Between the base and the cabin of a delivery robot lies a slot through which a laser scanner looks all round. This part is the dark band that dresses the front of it.

Datum: robot's middle, top face of the base shell; front is −y.

- Scanner: infrared, 77 mm square, at (0,−105). It must see through or past the band.
- Cabin underside: 29 mm up, with screw heads that hang down to 26.8 mm at (±90,−187) and (±187,−20); don't touch it.
- Shell below: M4 screws from above at (±40,−160) and (±120,−160); 3.3 mm holes, right through its 3 mm wall, at (±182,−160) and (±182,22); moulding scars up to 0.5 mm proud at (±150,−165).
- Cabin posts: 20 mm across at (±165,−112). Band and shell slide off forward together.
- A flat pane that passes infrared, 181 × 23.5 × 2 mm, is glued behind the front. Its lower corners are notched, 6 mm wide and 1.2 mm high.
- The rear band begins at y = 127; the space from y = 55 may stay open.
- Outline at most 380 mm wide.
- Wiped daily; 1,000 a year.

The band should look black and yet not blind the scanner. Black polycarbonate that passes infrared does both. It is injection moulded in a polished tool, since a rough surface would scatter the beam.

Where sight matters most there is no moulded wall at all. A 170 mm opening faces ahead and takes the flat pane, which bears on a bar at each side, 6 mm wide at its foot and 5.2 mm at its top. Beyond the bars two more openings, 73 mm wide, stay free. Only the corners and flanks look through the wall, which stands 26 mm high and, with 1° of draft on each face, thins from 2.9 mm at its foot to 2.1 mm at its top.

A 2 mm floor lies on the shell and takes the four screws. It is cut away inside, out to x = 177.5 at the posts, so the part slides off past them. The long flanks have no screws; four tapered 3 mm pegs keep them in line. Two shallow dimples underneath clear the shell's scars.

CAD program (FreeCAD, mm):

```python
"""Front neck, the dark band. z counts from the ground under the robot; the datum, the shell's top face, lies at z = 249."""

import math

import FreeCAD as App
import Part
from FreeCAD import Vector


def pairs(*places):
    """Each place with its mirror image across x = 0."""
    return [(side * x, *rest) for x, *rest in places for side in (1, -1)]


WALL = 3  # of the shell below, and so the length of the pegs
DRAFT = 1  # degrees
GATE_WELL = (6, 0.6)  # room for the gate's scar of the moulding that a piece lies on
BASE_TOP = 249
SHELL_GATES = pairs((150, -165))  # under wells in the neck's floor
NECK_CORNER, NECK_HALF, NECK_TOP = 160, 185, 275
NECK_WALL = 2.5
NECK_FLOOR = 2
NECK_COVE = 1.2
NECK_OPENING = 150
NECK_PEG_D, NECK_PEGS = 3, pairs((182, -160), (182, 22))  # they steady the front neck's long sides in the front shell
WINDOW_HALF, MULLION, FRONT_PORT_END, SIDE_PORT = 85, 6, 164, (55, 127)
CLEAR = {4: 4.5}  # ISO 273 clearance holes
SHELL_SCREWS = pairs((40, -160), (120, -160))
POST_ROOM = 12.5
POST_X = 165
UP = Vector(0, 0, 1)


def filled(profile, corner):
    """The solid inside an open profile, carried round a square with round corners."""
    (low_x, low), (high_x, high) = profile
    points = [
        Vector(corner, corner, low),
        Vector(low_x, corner, low),
        Vector(high_x, corner, high),
        Vector(corner, corner, high),
    ]
    face = Part.Face(Part.makePolygon(points + points[:1]))
    side = face.extrude(Vector(0, -2 * corner, 0))
    bend = face.revolve(Vector(corner, corner, 0), UP, 90)
    core = Part.makeBox(2 * corner, 2 * corner, high - low, Vector(-corner, -corner, low))
    around = [s.rotated(Vector(), UP, turn) for turn in (0, 90, 180, 270) for s in (side, bend)]
    return core.multiFuse(around).removeSplitter()


def opening(x, y, width, depth):
    """A drafted cutter for a window round that centre, wider toward the top."""
    height = NECK_TOP - BASE_TOP
    wires = []
    for z, grow in ((0, 0), (height, height * math.tan(math.radians(DRAFT)))):
        dx, dy = width / 2 + grow, depth / 2 + grow
        points = [
            Vector(x + sx * dx, y + sy * dy, NECK_SILL + z)
            for sx, sy in ((-1, -1), (1, -1), (1, 1), (-1, 1))
        ]
        wires.append(Part.makePolygon(points + points[:1]))
    return Part.makeLoft(wires, True, True)


def gate_wells(places, z):
    """The dimples that take the gates' scars, in a face at that height which looks down."""
    across, deep = GATE_WELL
    wide = across / 2 + deep * math.tan(math.radians(30))
    return [Part.makeCone(wide, across / 2, deep, Vector(x, y, z)) for x, y in places]


def lidar_bay():
    """The opening for the lidar, the posts and the cables up to the cabin."""
    half = POST_X + POST_ROOM
    bay = Part.makeBox(2 * half, 2 * NECK_OPENING, NECK_SILL, Vector(-half, -NECK_OPENING, 0))
    corners = [
        e for e in bay.Edges
        if abs(e.Length - NECK_SILL) < 0.01
        and abs(e.CenterOfMass.z - NECK_SILL / 2) < 0.01
        and abs(e.CenterOfMass.y + NECK_OPENING) < 0.01
    ]
    return bay.makeFillet(POST_ROOM, corners)


NECK_SILL = BASE_TOP + NECK_FLOOR
NECK_LEAN = (NECK_TOP - NECK_SILL) * math.tan(math.radians(DRAFT))
NECK_INNER = NECK_HALF - NECK_WALL - NECK_LEAN

neck = filled([(NECK_HALF, BASE_TOP), (NECK_HALF - NECK_LEAN, NECK_TOP)], NECK_CORNER)
inside = filled([(NECK_INNER, NECK_SILL), (NECK_INNER + NECK_LEAN, NECK_TOP)], NECK_CORNER)
inside = inside.makeFillet(NECK_COVE, [e for e in inside.Edges if e.BoundBox.ZMax < NECK_SILL + 0.1])
neck = neck.cut(inside)

port = (FRONT_PORT_END - WINDOW_HALF - MULLION, 20)
cutters = [opening(0, -NECK_HALF, 2 * WINDOW_HALF, 20)]  # for a flat pane ahead
cutters += [opening(x, y, *port) for x, y in pairs((FRONT_PORT_END - port[0] / 2, -NECK_HALF))]
cutters += [opening(x, y, 20, SIDE_PORT[1] - SIDE_PORT[0]) for x, y in pairs((NECK_HALF, sum(SIDE_PORT) / 2))]
cutters.append(lidar_bay())
cutters += [Part.makeCylinder(CLEAR[4] / 2, NECK_SILL, Vector(x, y, 0)) for x, y in SHELL_SCREWS]
cutters += gate_wells(SHELL_GATES, BASE_TOP)
for cutter in cutters:
    neck = neck.cut(cutter)

pegs = [
    Part.makeCone(NECK_PEG_D / 2 - 0.2, NECK_PEG_D / 2, WALL, Vector(x, y, BASE_TOP - WALL))
    for x, y in NECK_PEGS
]
neck = neck.multiFuse(pegs)

# the front piece ends where the side ports begin
front = Part.makeBox(400, 200 + SIDE_PORT[0], 100, Vector(-200, -200, 200))
neck = neck.common(front).removeSplitter()

result = neck
Part.show(result)
```
